- Rear panel of a robot's base, where the cabinet's leads and the air hose plug in.
- It closes a 336 × 128 mm hatch, inside a recess 390 × 180. The frame has M6 threads at ±60 and ±179 across, ±75 up. Foam with 4 mm spacers seals it.
- Outside: a power connector with M4 screws at 130 × 32, a signal connector with M4 screws at 103 × 32, and an air union M20 × 1.5.
- Inside: a 100 × 80 circuit board on M3 standoffs at 90 × 70, and an earth lug on M6.
- The board's lithium cell must be changed from outside without taking the panel off, behind a small sealed cover.
- People pull hard on the plugs. IP54, 150 a year.

Almost everything here screws into the panel, and nuts behind it would be out of reach once it is fitted. That sets the thickness: 7.94 mm gives the M20 × 1.5 union five turns and the M4 threads eleven, and the panel hardly bends when a plug is pulled.

It is S235, laser-cut with its two connector openings, then drilled and tapped, and zinced against splashes. At 380 × 170 it has 5 mm of air in the recess and covers the hatch by about 20 all round for the foam.

The connectors stand side by side at one end and the board lies behind the other. A 68 × 30 window opens over its cell, with an M6 thread on each side for the cover. The air union and the earth screw take the strip between. Eight screws hold the long edges down on the seal. The M3, M4 and M6 threads go right through the panel, where no gasket shuts them off, so their screws and standoffs are set in thread sealant; dry, they would let splashes creep in to the board.

CAD program (build123d, mm):

```python
"""Connector plate."""

import math
from typing import NamedTuple
from build123d import *

COARSE = {3: 0.5, 4: 0.7, 5: 0.8, 6: 1, 8: 1.25, 10: 1.5, 12: 1.75, 16: 2, 20: 2.5}
CLEARANCE = {3: 3.4, 4: 4.5, 5: 5.5, 6: 6.6, 8: 9, 10: 11, 12: 13.5, 16: 17.5}
DOWN = (0, 0, -1)
AIR_THREAD = 20
PLATE, PLATE_THICK = (380, 170), 7.94
PLATE_SCREWS = [(x, y) for x in (-179, -60, 60, 179) for y in (-75, 75)]
CONNECTORS = [(-125, 130), (-55, 103)]  # x and hole centres of the bulkhead housings for power, size 24 B, and for signals, size 16 B
CONNECTOR_WIDE = 32
CONNECTOR_CUT = (35, 18)
AIR_AT = (-15, -14)
BATTERY_AT = (0, -22)
BATTERY_WINDOW = (68, 30)
BATTERY_SCREW = 45
BOARD_AT = (85, 0)
BOARD_HOLES = (90, 70)
EARTH_AT = (0, -56)
CUT = Mode.SUBTRACT


def turned(*profile):
    """A solid of revolution about Z from corners (diameter, z); a third number is the corner's chamfer."""
    corners = [Vector(p[0] / 2, 0, p[1]) for p in profile]
    points = []
    for k, (corner, given) in enumerate(zip(corners, profile)):
        beside = (corners[k - 1], corners[(k + 1) % len(corners)])
        points += [corner + (p - corner).normalized() * given[2] for p in beside] if len(given) > 2 else [corner]
    with BuildPart() as solid:
        revolve(Face(Wire.make_polygon(points)), Axis.Z)
    return solid.part


def frame(at, toward):
    """A place whose z axis points that way."""
    return Plane(at, z_dir=toward).location


class Holes(NamedTuple):
    """Like holes, from their mouths along one way. kind: drilled, flat (a counterbore or spot face), reamed or tapped."""
    name: str
    mouths: list
    along: tuple
    d: float
    depth: float
    kind: str = "drilled"
    fine: float = 0

    @property
    def pitch(self):
        return self.fine or COARSE[self.d]

    @property
    def drill(self):
        """Diameter and full depth of the drill that goes first."""
        if self.kind == "tapped":
            return round(self.d - self.pitch + 0.01, 1), self.depth + 3 * self.pitch
        return (self.d - (0.2 if self.d < 13 else 0.5), self.depth + 0.6) if self.kind == "reamed" else (self.d, self.depth)


def level(places, z):
    return [(x, y, z) for x, y in places]


def cut_holes(*patterns):
    for holes in patterns:
        d, deep = holes.drill
        point = [(d, holes.depth), (d, deep)] if d != holes.d else []
        tool = turned((0, -1), (holes.d, -1), (holes.d, holes.depth), *point, (0, deep + (holes.kind != "flat" and d <= 25) * d / 2 / math.tan(math.radians(59))))
        with Locations(*[frame(mouth, holes.along) for mouth in holes.mouths]):
            add(tool, mode=CUT)


def shifted(places, by):
    return [(x + by[0], y + by[1]) for x, y in places]


CONNECTOR_SCREWS = [(x + sx * CONNECTOR_WIDE / 2, sy * long / 2) for x, long in CONNECTORS for sx in (-1, 1) for sy in (-1, 1)]
WINDOW_AT = (BOARD_AT[0] + BATTERY_AT[0], BOARD_AT[1] - BATTERY_AT[1])
BATTERY_SCREWS = [(way * BATTERY_SCREW, 0) for way in (-1, 1)]
BOARD_SCREWS = [(sx * BOARD_HOLES[0] / 2, sy * BOARD_HOLES[1] / 2) for sx in (-1, 1) for sy in (-1, 1)]
PLATE_HOLES = [Holes("screw holes", level(PLATE_SCREWS, PLATE_THICK), DOWN, CLEARANCE[6], PLATE_THICK + 1),
               Holes("connector threads", level(CONNECTOR_SCREWS, PLATE_THICK), DOWN, 4, PLATE_THICK + 2, "tapped"),
               Holes("standoff threads", level(shifted(BOARD_SCREWS, BOARD_AT), PLATE_THICK), DOWN, 3, PLATE_THICK + 2, "tapped"),
               Holes("earth and cover threads", level([EARTH_AT, *shifted(BATTERY_SCREWS, WINDOW_AT)], PLATE_THICK), DOWN, 6, PLATE_THICK + 2.5, "tapped"),
               Holes("air thread", level([AIR_AT], PLATE_THICK), DOWN, AIR_THREAD, PLATE_THICK + 3, "tapped", 1.5)]


def plate_blank():
    with BuildPart() as blank:
        with BuildSketch():
            RectangleRounded(*PLATE, 8)
            for x, long in CONNECTORS:
                with Locations((x, 0)):
                    RectangleRounded(CONNECTOR_CUT[0], long - CONNECTOR_CUT[1], 3, mode=CUT)
            with Locations(WINDOW_AT):
                RectangleRounded(*BATTERY_WINDOW, 5, mode=CUT)
        extrude(amount=PLATE_THICK)
    return blank.part


with BuildPart() as plate:
    add(plate_blank())
    cut_holes(*PLATE_HOLES)

result = plate.part
```
